The engine in our drone's centre body breathes through a hole in the top skin. I need the part that finishes that hole and leads the air down.

Measure x forward from the masts, y from the centreline, z up from the chord plane. The hole is 46.4 × 192.4 mm with 4.3 mm corners, centred at x = -88, y = 0. The skin is 0.5 mm thick and curved: its outside is at z = 62 at the hole's centre and falls to 53 at x = -137. Underneath, a 25 mm spar crosses at x = -95, z = 9, and must not be touched.

Two 2.9 mm screws come down at x = -137, y = 0 and y = 42. They clamp a bracket under the skin and need level seats for their heads. Let at least 35 cm² of air through. Rain may go through too, since the bay below drains. Forty a year.

A rim has to follow a doubly curved skin and a tub has to hang from it, with hardly any load on either. That suits PA12 printed from powder, with walls of 0.9 mm.

The rim lies on the skin's outside and is bonded there, so it also stiffens the cut edge. It is 14 mm wide at the front and sides and 34 mm at the rear, where it takes in the two screws. Each screw has an 8 mm boss with its top at z = 61, which gives the head a level seat on the sloping skin.

The tub is 190 × 44 mm inside, with its floor at z = 27. The floor's underside is at 26.1 and the spar's top at 21.5, which leaves 4.6 mm. Thirteen slots of 32 × 10 mm pass about 39 cm² of air, and rain with it.

The part in build123d (millimetres):

```python
"""Dorsal liner."""

import math
from build123d import *

SIDES = (1, -1)
NOSE_X, LEAD_SWEEP = 325, 32
TAIL_X, TRAIL_SWEEP = -338, 7
BLEND = 60
ROOT_HEIGHT, TIP_HEIGHT = 86, 29
TIP_Y = 745
AEROFOIL = [(0, 0), (0, 0.54), (0.1, 1.08), (0.3, 1.3), (0.6, 0.86), (1, 0)]
BOND = 0.15
TAIL_TOP = 2.9
BAYS = [(158, 318, -190, -160, -11, 185), (331, 491, -232, -184, -11, 185), (503, TIP_Y, -270, -240, -9, 150)]
INLET_X, INLET_LENGTH, INLET_WIDTH, INLET_FLOOR = -88, 44, 190, 27
INLET_WALL, INLET_RIM, INLET_REAR_RIM = 0.9, 14, 34
INLET_SCREWS = [(-137, 0), (-137, 42)]
INLET_SEAT_Z = 61
M3_CLEAR = 3.4
UP = (Align.CENTER, Align.CENTER, Align.MIN)
DOWN = (Align.CENTER, Align.CENTER, Align.MAX)


def tan(degrees):
    return math.tan(math.radians(degrees))


def station(y):
    """Distance from the centre line, rounded where the two halves blend."""
    return abs(y) if abs(y) >= BLEND else (BLEND + y * y / BLEND) / 2


def lead(y):
    return NOSE_X - tan(LEAD_SWEEP) * station(y)


def trail(y):
    return TAIL_X - tan(TRAIL_SWEEP) * station(y)


def nose_set(y):
    """How much further back than its thickness a wall ends at the swept leading edge."""
    return math.hypot(1, tan(LEAD_SWEEP) * min(abs(y) / BLEND, 1))


def upper_poles(y, wall=0.0):
    """The upper side's Bezier curve at y, wall inside the outer surface."""
    height = ROOT_HEIGHT + (TIP_HEIGHT - ROOT_HEIGHT) * station(y) / TIP_Y
    inward = [(nose_set(y), 0), (nose_set(y), 0.7), (0.3, 1.15), (0, 1), (0, 1), (0, 1)]
    return [[(lead(y) + (trail(y) - lead(y)) * t - wall * a, height * h + TAIL_TOP * t - wall * b) for (t, h), (a, b) in zip(AEROFOIL, inward)]]


def edges_of(curves, place):
    return [Edge.make_bezier(*(place(*p) for p in c)) if len(c) > 2 else Edge.make_line(*(place(*p) for p in c)) for c in curves]


def closed(y, first, second):
    """The section at y between two chains of curves that both run from nose to tail."""
    ends = [[first[-1][-1], second[-1][-1]]] + ([[second[0][0], first[0][0]]] if first[0][0] != second[0][0] else [])
    return Wire(edges_of(first + ends[:1] + [c[::-1] for c in second[::-1]] + ends[1:], lambda x, z: (x, y, z)))


def spanwise(section, stations):
    """Lofts through the stations of one half and of its mirror: straight outside, one arc across the centre."""
    runs = [(s * a, s * b) for s in SIDES for a, b in zip(stations, stations[1:])] + [(-BLEND, 0, BLEND)]
    return [Solid.make_loft([section(y) for y in run], ruled=len(run) == 2) for run in runs]


def crown(wall):
    """What lies under the upper surface of the centre body."""
    return spanwise(lambda y: closed(y, upper_poles(y, wall), [[(lead(y), -10), (trail(y), -10)]]), (BLEND, BAYS[0][0]))


def rectangle(x0, x1, y0, y1):
    return [(x0, y0), (x1, y0), (x1, y1), (x0, y1)]


def outline(points, radius=0.0):
    """A flat face through the points, with rounded corners."""
    if sum(a[0] * b[1] - b[0] * a[1] for a, b in zip(points, points[1:] + points[:1])) < 0:
        points = points[::-1]
    face = Face(Wire.make_polygon(points))
    return face.fillet_2d(radius, face.vertices()) if radius else face


def inlet_plan(grow, radius):
    return outline(rectangle(INLET_X - INLET_LENGTH / 2 - grow, INLET_X + INLET_LENGTH / 2 + grow, -INLET_WIDTH / 2 - grow, INLET_WIDTH / 2 + grow), radius)


rear, front = INLET_X - INLET_LENGTH / 2, INLET_X + INLET_LENGTH / 2
half = INLET_WIDTH / 2 + INLET_RIM
with BuildPart() as part:
    add(crown(-BOND - INLET_WALL))
    add(crown(-BOND), mode=Mode.SUBTRACT)
    extrude(outline(rectangle(rear - INLET_REAR_RIM, front + INLET_RIM, -half, half), 20), ROOT_HEIGHT, mode=Mode.INTERSECT)
    with BuildPart():
        add(crown(-BOND - INLET_WALL / 2))
        extrude(inlet_plan(INLET_WALL, 4), ROOT_HEIGHT, mode=Mode.INTERSECT)
        split(bisect_by=Plane.XY.offset(INLET_FLOOR - INLET_WALL))
    with BuildPart():
        with Locations(*[(x, y, INLET_SEAT_Z) for x, y in INLET_SCREWS]):
            Cylinder(4, 8, align=DOWN)
        add(crown(-BOND - INLET_WALL / 2), mode=Mode.SUBTRACT)
    extrude(Pos(0, 0, INLET_FLOOR) * inlet_plan(0, 4 - INLET_WALL), ROOT_HEIGHT, mode=Mode.SUBTRACT)
    with BuildSketch(Plane.XY.offset(INLET_FLOOR)):  # cooling air passes down to the engine
        with Locations((INLET_X - 3, 0)), GridLocations(1, 14, 1, 13):
            SlotOverall(32, 10)
    extrude(amount=-2 * INLET_WALL, mode=Mode.SUBTRACT)
    with Locations(*INLET_SCREWS):
        Cylinder(M3_CLEAR / 2, ROOT_HEIGHT, align=UP, mode=Mode.SUBTRACT)

result = part.part
```
